This part hangs a gearbox under the plastic deck of a small teaching robot, at all four corners, where left and right are mirror images; 40,000 are needed a year. Taking the deck's underside, the gearbox's inner face and a mid-line across the car as datums, the deck has two 2.9 mm pegs, 2 mm long, 3.5 mm outward and 7 mm either side of the mid-line, and an M3 screw 12.7 mm outward and 3 mm to the rear; the gearbox has a 2.9 mm peg 16 mm down and two M3 screws 7.25 and 24.75 mm down, 4.5 mm to the rear, with 4.75 mm free between gearbox and deck. Pupils undo the screws often, and a 30 N sideways push on the tyre, 48.5 mm below the deck, must not bend it.

The screws come from two directions at right angles, so the part is an angle: a leg against the gearbox and a flange under the deck. Often-used M3 threads want metal. I saw 22 mm lengths from an extruded 6061-T6 angle, then drill and tap them, which needs no casting die.

The leg is 5 mm thick and 28 mm high, giving the gearbox screws nine turns of thread. The flange is 4.5 mm thick, which leaves 0.25 mm over the gearbox, and reaches 18 mm outward.

The tyre push brings 30 × 48.5 = 1,455 N·mm. Across the two peg holes 16 mm of width remains, so the stress is 1,455/(16 × 4.5²/6) = 27 MPa, far below yield.

The tapped holes come in mirrored pairs, four in the leg and two in the flange. Half stay empty at each corner, and one piece serves both sides. The flange's holes are chamfered on top, where screw and pegs enter; the leg's are chamfered on its inner face.

CAD program (FreeCAD, mm):

```python
"""Motor block. x along the car from its middle, y outward from the face that the gearbox lies on, z up from the face under the deck."""

import FreeCAD as App
import Part
from FreeCAD import Vector

WHEEL_D = 65
AXLE_Z = WHEEL_D / 2
GEARBOX_X = 45
CASE_DEPTH = 8.7
BOLT_X = 20
BOLT_PITCH = 17.5
BLOCK_MIDDLE, BLOCK_W, BLOCK_T, BLOCK_H = 15.5, 22, 5, 28  # its middle lies behind the axle
FLANGE_W, FLANGE_T = 18, 4.5  # between the gearbox and the deck
BLOCK_FACE = GEARBOX_X - CASE_DEPTH
PEG_HOLE = 3
PEG_SPAN = 14
PEG_OUT = 3.5
DECK_SCREW_X, DECK_SCREW_BACK = 49, 18.5  # behind each axle
DECK_T = 2.5
DECK_TOP = 51
DECK_Z = DECK_TOP - DECK_T


def rod(mouth, d, length, way):
    """A plain round pin or hole."""
    return Part.makeCylinder(d / 2, length, mouth, way)


def lead_in(mouth, d, way, size=0.3):
    """Chamfers the mouth of a hole that runs on toward way."""
    return Part.makeCone(d / 2 + size + 0.1, d / 2 - 0.1, size + 0.2, mouth - way * 0.1, way)


BLOCK_PEGS = [(end * PEG_SPAN / 2, PEG_OUT) for end in (-1, 1)]
BLOCK_SECTION = [(-BLOCK_T, 0), (-BLOCK_T, -BLOCK_H), (0, -BLOCK_H), (0, -FLANGE_T), (FLANGE_W, -FLANGE_T), (FLANGE_W, 0)]
BLOCK_AXLE, BLOCK_CORNER_R = AXLE_Z - DECK_Z, 0.4
BLOCK_BOLTS = [(end * (BOLT_X - BLOCK_MIDDLE), BLOCK_AXLE + side * BOLT_PITCH / 2) for side in (-1, 1) for end in (side, -side)]
BLOCK_TAPS = [(end * (DECK_SCREW_BACK - BLOCK_MIDDLE), DECK_SCREW_X - BLOCK_FACE) for end in (-1, 1)]

points = [Vector(-BLOCK_W / 2, y, z) for y, z in BLOCK_SECTION]
section = Part.Face(Part.makePolygon(points + points[:1]))
block = section.extrude(Vector(BLOCK_W, 0, 0))
block = block.makeFillet(BLOCK_CORNER_R, [e for e in block.Edges if e.BoundBox.XLength > BLOCK_W / 2])

holes = []
down = Vector(0, 0, -1)
for (x, y), d in [*[(at, 3) for at in BLOCK_TAPS], *[(at, PEG_HOLE) for at in BLOCK_PEGS]]:
    mouth = Vector(x, y, 0)
    holes += [rod(mouth, d, FLANGE_T + 1, down), lead_in(mouth, d, down)]

outward = Vector(0, 1, 0)
for (x, z), d in [*[(at, 3) for at in BLOCK_BOLTS], ((0, BLOCK_AXLE), PEG_HOLE)]:
    mouth = Vector(x, -BLOCK_T, z)
    holes += [rod(mouth, d, BLOCK_T + 1, outward), lead_in(mouth, d, outward)]

for hole in holes:
    block = block.cut(hole)

result = block
Part.show(result)
```
